We need the cover that closes the top of the port hull on a floating pool robot. Datum: x astern from the hull's middle, y outboard from the centreline, z up from the keel.

- Below it, the hull's roof is an arc of radius 79.7 about y 97.5, z 91.
- The hull wall under its edge runs, at z 136, through x/y -282/100, -238/167, -160/168, -98/141, 137/153, 266/129 and 272/100, with corner radii of 52, 70, 35, 40 and 11 between the ends. Above that it leans in straight, with the same radii, toward -277/100, -236/164, -160/165, -98/137, 137/149, 265/125 and 269/100 at z 186.
- Inboard, the middle deck ends at y 109.5 at the bow and 109.9 at the stern. From x -201 to 223 there is an open well instead, whose wall has its face at y 115. The well's corners are rounded, by 14 at the bow and 26 at the stern, so beside the cover the middle deck reaches x -198 and 213.
- 2.9 mm screws come outward through that wall at x -178, 10 and 185, z 159. The wall's back is at y 119.8 there, and roof notches 7.2 wide reach to y 130.5.

It sees full sun, pool water and parcel knocks, but no carrying load. 20,000 a year.

The cover is mostly a skin that has to match its neighbours, so I make it one injection moulding in ASA, which stands sun and pool water. The skin is 2.2 mm thick with an outer radius of 82, which leaves 0.1 mm over the hull's roof. Its edge stands 0.5 mm outside the hull wall, so a small mismatch reads as a shadow line and not as a step.

Inboard it stops at y 110.1 beside the middle deck, and is cut back to y 115 along the well, flush with the wall.

Three lugs, 6 mm wide, drop through the roof notches and meet the wall's back at y 119.8. Each has a 2.4 mm pilot for a screw driven from the well, so no screw shows on the deck. A solid block of 6 by 10 mm under a 2.2 mm skin would leave a sink mark on the deck, since a rib's root should be no thicker than about 60% of the skin, or 1.3 mm. So each lug has a pocket in its inboard face, 3.4 mm wide and 8.6 mm deep, from z 161.7 up to the skin; that leaves walls of about 1.3 mm, and 1.5 mm above the pilot, and the pocket's core pulls out with the pilot's. At the bow the curved skin would meet the outline in a feather edge; a 0.5 mm radius blunts it.

The part in FreeCAD (millimetres):

```python
"""Port deck cover.

It is drawn with y outboard and mirrored at the end, so the finished part lies at negative y."""

import math

import FreeCAD as App
import Part
from FreeCAD import Vector

WALL = 2.2
DRAFT = 1.0
RIB_DRAFT = 0.6
ROOT_R = 0.5
GAP = 0.2  # between mouldings that lie side by side
PILOT = 2.4
PILOT_DEPTH = 9
SCREW_RIB = 6  # a rib that takes a screw from the side
WALL_Y = 115  # inner faces of the pontoons
BAND_Z = 136
UPPER_HULL = {
    BAND_Z: [(-282, 100, 0), (-238, 167, 52), (-160, 168, 70), (-98, 141, 35), (137, 153, 40), (266, 129, 11), (272, 100, 0)],
    186: [(-277, 100, 0), (-236, 164, 52), (-160, 165, 70), (-98, 137, 35), (137, 149, 40), (265, 125, 11), (269, 100, 0)],
}
SHOULDER_AT, SHOULDER_R = (97.5, 91), 82  # (y, z) centre and radius of the deck covers
SEAM_Y = 110
WELL = [(-201, -WALL_Y, 14), (223, -WALL_Y, 26), (223, WALL_Y, 26), (-201, WALL_Y, 14)]
DECK_SCREWS_X, DECK_SCREW_Z, CUP_DEPTH = (-178, 10, 185), 159, 2.6
DECK_SEAT_Y = WALL_Y + CUP_DEPTH + WALL
LUG_POCKET, LUG_POCKET_Z = (3.4, 8.6), 161.7  # width and depth, and floor; it keeps the lugs from sinking the deck
STARBOARD = Vector(0, 1, 0)


def lean(depth, draft=DRAFT):
    return abs(depth) * math.tan(math.radians(draft))


def corners(points):
    """Each corner (u, v, radius) with the unit vectors to its two neighbours."""
    for k, (u, v, r) in enumerate(points):
        at = Vector(u, v, 0)
        back = Vector(*points[k - 1][:2], 0) - at
        on = Vector(*points[(k + 1) % len(points)][:2], 0) - at
        yield at, back.normalize(), on.normalize(), r


def outline(points, z=0):
    """A closed wire at height z through rounded corners (u, v, radius)."""
    up = Vector(0, 0, z)
    turns = []
    for at, back, on, r in corners(points):
        at = at + up
        if r:
            half = back.getAngle(on) / 2
            reach = r / math.tan(half)
            middle = at + (back + on).normalize() * (r / math.sin(half) - r)
            turns.append((at + back * reach, middle, at + on * reach))
        else:
            turns.append((at, None, at))
    edges = []
    for (start, middle, end), (following, _, _) in zip(turns, turns[1:] + turns[:1]):
        if middle is not None:
            edges.append(Part.Arc(start, middle, end).toShape())
        if (following - end).Length > 1e-6:
            edges.append(Part.LineSegment(end, following).toShape())
    return Part.Wire(edges)


def inset(points, by):
    """The same corners, moved inward (outward if negative)."""
    hand = math.copysign(1, sum(a[0] * b[1] - b[0] * a[1] for a, b in zip(points, [*points[1:], points[0]])))
    moved = []
    for at, back, on, r in corners(points):
        a, b = Vector(back.y, -back.x, 0) * hand, Vector(-on.y, on.x, 0) * hand
        to = at + (a + b) * (by / (1 + a.dot(b)))
        moved.append((to.x, to.y, max(r - by * math.copysign(1, on.cross(back).z * hand), 0.2) if r else 0))
    return moved


def rect(u0, u1, v0, v1, r=0):
    return [(u0, v0, r), (u1, v0, r), (u1, v1, r), (u0, v1, r)]


def pad(points, start, end, draft=DRAFT):
    """An outline extruded from z = start to z = end, tapering by draft."""
    if not draft:
        return Part.Face(outline(points, start)).extrude(Vector(0, 0, end - start))
    return Part.makeLoft([outline(points, start), outline(inset(points, lean(end - start, draft)), end)], True, True)


def peg(at, way, d, length, draft=DRAFT):
    """A round boss or hole of diameter d at its start, tapering by draft."""
    return Part.makeCone(d / 2, d / 2 - lean(length, draft), length, at, way)


def pilot(at, way, depth=PILOT_DEPTH, d=PILOT):
    """The cored hole for a thread-forming screw that enters at `at`."""
    return peg(at - way * 0.3, way, d, depth + 0.3, RIB_DRAFT)


def under_shoulder(depth):
    """All that lies this far under the deck covers' top."""
    rings = []
    for x in (-320, 0, 320):
        ring = Part.Wire([Part.makeCircle(SHOULDER_R - depth)])
        ring.Placement = App.Placement(Vector(x, *SHOULDER_AT), App.Rotation(Vector(0, 1, 0), 90))
        rings.append(ring)
    return Part.makeLoft(rings, True, False)


def midpoint(edge):
    return edge.valueAt((edge.FirstParameter + edge.LastParameter) / 2)


def on_shoulder(edges, depth, by):
    """The open edges that lie this far under the deck covers' top."""
    return [edge for edge in edges if not edge.isClosed() and abs(SHOULDER_R - depth - math.dist(SHOULDER_AT, tuple(midpoint(edge))[1:])) < by]


def deck_pilots():
    return [pilot(Vector(x, DECK_SEAT_Y, DECK_SCREW_Z), STARBOARD) for x in DECK_SCREWS_X]


def make_starboard_deck_cover():
    rim = [outline(inset(UPPER_HULL[z], -0.5), z) for z in sorted(UPPER_HULL)]
    seat = DECK_SEAT_Y
    cover = Part.makeLoft(rim, True, True)
    cover = cover.fuse(pad(inset(UPPER_HULL[BAND_Z], -0.5), BAND_Z, 120, -DRAFT))
    cover = cover.common(under_shoulder(0))
    inboard = Part.makeBox(640, SEAM_Y + GAP / 2 - 60, 100, Vector(-320, 60, 100))
    cover = cover.cut([under_shoulder(WALL), inboard, pad(WELL, 150, 190, 0)])
    lower = [edge for edge in on_shoulder(cover.Edges, WALL, 0.05) if midpoint(edge).y > WALL_Y + 1]
    cover = cover.makeFillet(ROOT_R, lower)  # blunts the feather edge of the bow lobe
    for x in DECK_SCREWS_X:
        wide, deep = LUG_POCKET
        pocket = pad(rect(x - wide / 2, x + wide / 2, LUG_POCKET_Z, 175), 0.3 - seat, -seat - deep, RIB_DRAFT)
        pocket.rotate(Vector(0, 0, 0), Vector(1, 0, 0), 90)  # the skin closes its top
        rib = pad(rect(x - SCREW_RIB / 2, x + SCREW_RIB / 2, seat, seat + 10), 172, DECK_SCREW_Z - 3.5, RIB_DRAFT)
        cover = cover.fuse(rib.cut(pocket).common(under_shoulder(WALL / 3)))
    return cover.removeSplitter().cut(deck_pilots())


starboard_piece = make_starboard_deck_cover()

result = starboard_piece.mirror(Vector(0, 0, 0), Vector(0, 1, 0))
Part.show(result)
```
